The upper link of our robot arm hangs on the shoulder servo from one side only, and its head needs stiffening. Your piece is glued to the link's inner face, between link and servo. Datum: the shoulder axis, x down the link.

The link is 3 mm card, 37 mm wide; its head ends at x = -22 with both corners cut off at 12 mm. A 21 mm round horn grips it from outside. On the inner side the servo's case top is 4.5 mm from the link. Two round covers rise from it to within 0.5 mm of the link: one of 11.6 mm on the axis, one of 5.6 mm centred 6.6 mm off it. The link swings 120 degrees over them. Further down, the next servo's ears start at x = 85. Stall torque is 0.4 N m; people will also knock the arm sideways. One needed.

Sideways knocks bend the link flat-wise at the horn, and there thickness counts by its cube: two glued layers of 3 mm are eight times as stiff as one. So this is another layer of the same 3 mm card, laser-cut. It leaves 1.5 mm to the servo's case.

The covers need a hole. The outer one sweeps a circle of 6.6 + 2.8 = 9.4 mm radius as the link swings, so I cut 20 mm across, which clears it by 0.6 mm at every angle.

The outline follows the link's head, 37 mm wide with the same 12 mm corners, so the edges line up when it is glued. It ends square at x = 24. That carries the double thickness 14 mm past the hole and well past the horn's rim, and saves weight further down, where the arm has to lift it.

The model, in FreeCAD:

```python
"""Link doubler."""

import FreeCAD as App
import Part
from FreeCAD import Vector

BOARD = 1.5
T = 2 * BOARD  # for the links and what else carries the arm in bending
LINK_W = 37
LINK_HEAD = 22
HEAD_CLIP = 12
DOUBLER_FOOT = 24
COVER_HOLE = 20  # clears a servo's gear covers


def clipped(x0, x1, width, tail, nose):
    """A strip along x with its corners cut off."""
    y = width / 2
    half = [(x0, y - tail), (x0 + tail, y), (x1 - nose, y), (x1, y - nose)]
    return list(dict.fromkeys([(a, -b) for a, b in half] + half[::-1]))


def make_link_doubler():
    points = [Vector(x, y, 0) for x, y in clipped(-LINK_HEAD, DOUBLER_FOOT, LINK_W, HEAD_CLIP, 0)]
    outline = Part.makePolygon(points + points[:1])
    doubler = Part.Face(outline).extrude(Vector(0, 0, T))
    return doubler.cut(Part.makeCylinder(COVER_HOLE / 2, T))


result = make_link_doubler()
Part.show(result)
```
